Each wheel hub of an electric tractor holds two planetary stages that share one internal gear, which turns with the wheel. Forty a year.

Axial places are from the hub's outer face:
- The hub's spigot, 225.94 mm across, reaches in 5 mm. The cap seats at 121 mm, with an equal spigot 5.5 mm long.
- An O-ring of 226 x 2 mm seals each joint.
- Eight M12 screws on a 250 mm circle pass from the cap into the hub.
- First stage: three planets, 47 teeth, 63 mm off centre, from 87.2 to 109.2 mm. Second: four planets, 44 teeth, 66 mm off centre, from 6.2 to 56.2 mm. All are module 2, 20°, with profile shift -0.3.
- Peak torque is 5,550 Nm, of which 4,725 Nm comes from the second stage.
- The wheel, with a 278.3 mm bore, must pass over it.
- Oil inside, mud outside.

Both stages ask for the same gear: 47 + 63 and 44 + 66 both make 110 teeth of module 2. One toothing, broached in one pass, thus serves both.

I turn it from tempered 42CrMo4 tube. Hardening would distort so large a ring, and the load allows doing without: each second-stage planet pushes with 4,725 / 0.110 / 4 = 10.7 kN over 50 mm, and its teeth nest in the ring's hollow curve.

At both ends the bore widens to 226 mm, to centre on hub and cap. The tooth spaces reach only 223.8 mm, so the broach passes without touching these seats. Outside them, recesses 232 mm across and 1.5 mm deep take the O-rings.

The outside is 278 mm, so the wheel slides over it. Eight 13 mm holes leave 6.6 mm of wall to the tooth spaces. The screws hold the torque by friction: 5.55 kN each, which at 0.15 asks a preload of 37 kN. The outside is painted.

The part in CadQuery (millimetres):

```python
"""Ring gear. The hub's outer face lies at z = 380, and z runs from there toward the cap."""

import math
import cadquery as cq

HUB_OUT = 380
HUB_D = 278
TEETH_END = 495
RING_OUT = 501
CAP_PCD = 250
PILOT_D = 226
GLAND_D = 232
GLAND_DEEP = 1.5
MODULE, RING, SHIFT, BACKLASH = 2, 110, 0.3, 0.14  # the suns' teeth are shifted outward, and the planets' inward
SLOW_AT = 385


def polar(radius, angle):
    return radius * math.cos(math.radians(angle)), radius * math.sin(math.radians(angle))


def stepped(start, *lands):
    """Points (radius, z) of a stepped round; each land is (diameter, the z at which it ends)."""
    return [(d / 2, z) for (d, end), begin in zip(lands, (start, *(z for _, z in lands))) for z in (begin, end)]


def teeth(count, shift=0, backlash=BACKLASH, over=1, below=1.25):
    """Involute teeth of 20 degrees, one on +x, that reach so many modules over and below the shifted pitch circle: for each, its two flanks."""
    pitch, pressure = MODULE * count / 2, math.radians(20)
    base, root, tip = pitch * math.cos(pressure), pitch + (shift - below) * MODULE, pitch + (shift + over) * MODULE
    thick = (math.pi / 2 + 2 * shift * math.tan(pressure)) * MODULE - backlash
    involute = lambda r: math.tan(a := math.acos(min(1, base / r))) - a
    half = lambda r: math.degrees(thick / 2 / pitch + involute(pitch) - involute(r))
    radii = [root] * (root < base) + [max(root, base), (3 * max(root, base) + 2 * tip) / 5, tip]
    return [([polar(r, 360 * k / count - half(r)) for r in radii], [polar(r, 360 * k / count + half(r)) for r in radii[::-1]]) for k in range(count)]


def inner_teeth(*sizes):
    return [p for flanks in teeth(*sizes) for flank in flanks for p in flank]


RING_TEETH = inner_teeth(RING, -SHIFT, -BACKLASH, 1.25, 0.8)


def before_broaching(outline):
    return round(2 * min(math.hypot(*p) for p in outline) - 0.4, 1)


def ring_blank():
    """A body of revolution about z, with its outer corners chamfered."""
    outside = stepped(HUB_OUT, (HUB_D, RING_OUT))
    inside = stepped(HUB_OUT, (GLAND_D, HUB_OUT + GLAND_DEEP), (PILOT_D, SLOW_AT + 0.4), (before_broaching(RING_TEETH), TEETH_END), (PILOT_D, RING_OUT - GLAND_DEEP), (GLAND_D, RING_OUT))
    body = cq.Workplane("XZ").polyline(outside + inside[::-1]).close().revolve(360, (0, 0, 0), (0, 1, 0))
    rims = body.edges("%CIRCLE").edges(cq.selectors.RadiusNthSelector(-1)).vals()
    mouths = [edge for face in body.faces("|Z").vals() for wire in face.innerWires() for edge in wire.Edges()]
    return body.newObject(rims + mouths).chamfer(0.5)


broach = (
    cq.Workplane("XY", origin=(0, 0, HUB_OUT))
    .polyline(RING_TEETH)
    .close()
    .extrude(RING_OUT - HUB_OUT)
)

result = (
    ring_blank()
    .cut(broach)
    .faces(">Z")
    .workplane(origin=(0, 0, RING_OUT))
    .polarArray(CAP_PCD / 2, 22.5, 360, 8)
    .hole(13)
)
```
